A braced stand carries a robot arm at table height. This rail joins the front and rear members of the stand, at the top and again near the floor.

- It fills the 510 mm between two parallel faces, each 80 mm wide.
- Each face has two T-grooves, 25 mm either side of its middle. They open 8.2 mm wide under lips 2.2 mm thick, and M8 button heads slide in them. Behind each rail end, four 6 mm holes on a 50 mm square run through to the far side of the member, so that a 5 mm hex key reaches the heads.
- A hard stop of the arm tips the stand with about 730 N m at 950 mm height. Shared by two sides, that is roughly 400 N along the rail.
- The joint must not let the rail turn about its own length.
- Fitters have hex keys only, and the stand is taken apart for some deliveries.
- Indoor use in a dark measuring room.
- 200 a year.

The rail has to meet two grooves 50 mm apart, so I choose an 80 × 80 profile whose four cores lie on a 50 mm square. Two cores then face each groove, and four screws at each end stop the rail from turning.

The cores are extruded at 6.8 mm, the tapping size for M8. The ends need no drilling, only threads 22 mm deep cut in a jig. An M8 × 20 screw passes the 2.2 mm lip and holds in 17.8 mm of aluminium. The 400 N comes to 100 N a screw.

Welded corners would distort and could not be taken apart. Here the work is two square saw cuts at 510 mm and eight threads. The length sets the squareness of the stand, so both cuts matter more than anything else on the piece. Black anodising keeps reflections down.

CAD program (build123d, mm):

```python
"""Side rail."""

import math
from collections import namedtuple
from functools import cache
from build123d import *

View = namedtuple("View", "u v w")
TOP = View(Vector(1, 0, 0), Vector(0, 1, 0), Vector(0, 0, 1))


def polar(radius, angle, about=(0, 0)):
    return about[0] + radius * math.cos(math.radians(angle)), about[1] + radius * math.sin(math.radians(angle))


def grid(us, vs):
    return [(u, v) for u in us for v in vs]


def both(size):
    return -size, size


def disc(d, about=(0, 0)):
    return [(*about, d / 2)]


LEAD_IN = 0.5
PITCH = {2.5: 0.45, 3: 0.5, 4: 0.7, 5: 0.8, 6: 1, 8: 1.25, 10: 1.5, 12: 1.75, 20: 1.5}
TAP_DRILL = {2.5: 2.05, 3: 2.5, 4: 3.3, 5: 4.2, 6: 5, 8: 6.8, 10: 8.5, 12: 10.2, 20: 18.5}
FRAME_FRONT = -478
FRAME_REAR = 192
PROFILE = 80
SLOT_OFFSET = 25
SLOT = [(4.1, 0), (4.1, 2.2), (8.2, 2.2), (8.2, 4.6), (4, 9)]  # half a groove of 8: across, deep
SIDE_SPAN = FRAME_REAR - FRAME_FRONT - 2 * PROFILE
CORES = grid(both(SLOT_OFFSET), both(SLOT_OFFSET))


def spot(view, u, v, level):
    return view.u * u + view.v * v + view.w * level


def outline(view, circles, level, inset=0.0):
    """The closed wire round the circles, moved inward by the inset."""
    circles = [(u, v, r - inset) for u, v, r in circles]
    if len(circles) == 1:
        return Wire.make_circle(circles[0][2], Plane(spot(view, *circles[0][:2], level), x_dir=view.u * 0.6 + view.v * 0.8, z_dir=view.w))
    normals = [math.atan2(b[1] - a[1], b[0] - a[0]) - math.acos((a[2] - b[2]) / math.dist(a[:2], b[:2])) for a, b in zip(circles, circles[1:] + circles[:1])]
    on = lambda c, angle: spot(view, c[0] + c[2] * math.cos(angle), c[1] + c[2] * math.sin(angle), level)
    edges = []
    for k, c in enumerate(circles):
        start, end = normals[k - 1], normals[k]
        turn = (end - start) % math.tau if c[2] > 0 else -((start - end) % math.tau)
        edges += [Edge.make_three_point_arc(on(c, start), on(c, start + turn / 2), on(c, end)), Edge.make_line(on(c, end), on(circles[(k + 1) % len(circles)], end))]
    return Wire(edges)


def prism(view, circles, start, end, inset=0.0):
    return Solid.extrude(Face(outline(view, circles, start, inset)), view.w * (end - start))


def rods(view, spots, d, start, end):
    return [prism(view, disc(d, s), start, end) for s in spots]


Pocket = namedtuple("Pocket", "name view circles top floor island", defaults=[None])
Seat = namedtuple("Seat", "name view about d top floor lead_in", defaults=[LEAD_IN])  # bored H7, with a lead-in at its top
Holes = namedtuple("Holes", "name kind view spots d top floor")  # kind: drill, sink (flat bottom), ream, blind ream (right to the bottom) or tap
BackFace = namedtuple("BackFace", "name view d hole floor top")  # faced from behind, through the hole
SideFace = namedtuple("SideFace", "name view spots d floor top")  # faced from behind by a disc cutter that comes in from the side
Groove = namedtuple("Groove", "name view about radius wide angles top floor")  # an arc in which a stop runs; the middles of its round ends lie at these angles
Bevel = namedtuple("Bevel", "name view d top floor")  # a lead-in on the end of a round land


def groove_outline(cut, inset=0.0):
    r, (start, end) = cut.wide / 2 - inset, sorted(cut.angles)
    at = lambda angle, turn: spot(cut.view, *polar(r, angle + turn, polar(cut.radius, angle, cut.about)), cut.floor)
    sides = [[at(angle, turn) for angle in (start, (start + end) / 2, end)] for turn in (0, 180)]
    ends = [[at(angle, turn) for turn in (0, way, 180)] for angle, way in ((start, -90), (end, 90))]
    return Wire([Edge.make_three_point_arc(*points) for points in (sides[0], ends[1], sides[1][::-1], ends[0][::-1])])


def drilled(holes):
    """The drill that goes before a tap or reamer: its diameter and the level where its full diameter ends."""
    down = math.copysign(1, holes.floor - holes.top)
    if holes.kind == "tap":
        return TAP_DRILL[holes.d], holes.floor + down * 2 * PITCH[holes.d]
    return (round(holes.d - 0.2, 1), holes.floor + down) if holes.kind == "ream" else (holes.d, holes.floor)


def removed(cut):
    """The solids that a feature takes away."""
    up = math.copysign(1, cut.top - cut.floor)
    if isinstance(cut, Pocket):
        room = prism(cut.view, cut.circles, cut.top, cut.floor)
        return [room - prism(cut.view, cut.island, cut.top + up, cut.floor - up) if cut.island else room]
    if isinstance(cut, BackFace):
        return [prism(cut.view, disc(cut.d), cut.top, cut.floor)]
    if isinstance(cut, SideFace):
        return rods(cut.view, cut.spots, cut.d, cut.top, cut.floor)
    if isinstance(cut, Groove):
        return [Solid.extrude(Face(groove_outline(cut)), cut.view.w * (cut.top - cut.floor))]
    r = cut.d / 2
    if isinstance(cut, Bevel):
        corners = [(r - abs(cut.top - cut.floor) - 0.2, cut.top + up * 0.2), (r + 0.2, cut.top + up * 0.2), (r + 0.2, cut.floor - up * 0.2)]
        return [Solid.revolve(Face(Wire.make_polygon([spot(cut.view, *polar(r, 53), h) for r, h in corners])), 360, Axis((0, 0, 0), cut.view.w))]
    if isinstance(cut, Seat):
        spots, steps = [cut.about], [(r + cut.lead_in, cut.top), (r, cut.top - up * cut.lead_in), (r, cut.floor), (0, cut.floor)]
    elif cut.kind == "sink":
        spots, steps = cut.spots, [(r, cut.top), (r, cut.floor), (0, cut.floor)]
    else:
        d, end = drilled(cut)
        spots, steps = cut.spots, [(r, cut.top), (r, cut.floor), (d / 2, cut.floor), (d / 2, end), (0, end - up * d / 2 * math.tan(math.radians(20)))]
    sections = [(s, Face(Wire.make_polygon([spot(cut.view, *polar(r, 53, s), h) for r, h in dict.fromkeys([(0, cut.top), *steps])]))) for s in spots]
    return [Solid.revolve(section, 360, Axis(spot(cut.view, *s, 0), cut.view.w)) for s, section in sections]


def machine(cuts):
    """Cuts the features out of the part that is being built."""
    for cut in cuts:
        add(removed(cut), mode=Mode.SUBTRACT, clean=False)


def groove(face, along, turn):
    """A groove in the face that lies so far out along y, turned about the profile's middle."""
    points = [(along + u, face - deep) for u, deep in SLOT[::-1]] + [(along - u, face - deep) for u, deep in SLOT]
    return Face(Wire.make_polygon(points)).rotate(Axis.Z, turn)


@cache
def profile_section():
    with BuildSketch() as section:
        RectangleRounded(PROFILE, PROFILE, 2)
        add([groove(PROFILE / 2, along, turn) for along in both(SLOT_OFFSET) for turn in (0, 90, 180, 270)], mode=Mode.SUBTRACT)
        with Locations(CORES):
            Circle(TAP_DRILL[8] / 2, mode=Mode.SUBTRACT)
        RectangleRounded(40, 40, 4, mode=Mode.SUBTRACT)
        with PolarLocations(0, 4):
            Polygon((22.5, -18.5), (29.5, -18.5), (34.5, -14.4), (37.5, -14.4), (37.5, 14.4), (34.5, 14.4), (29.5, 18.5), (22.5, 18.5), align=None, mode=Mode.SUBTRACT)
    return section.sketch


def end_threads(length):
    return [Holes("end threads", "tap", TOP, CORES, 8, end * length / 2, end * (length / 2 - 22)) for end in (1, -1)]


length = SIDE_SPAN
cuts = end_threads(SIDE_SPAN)

with BuildPart() as piece:
    extrude(profile_section(), amount=length / 2, both=True)
    machine(cuts)

result = piece.part
```
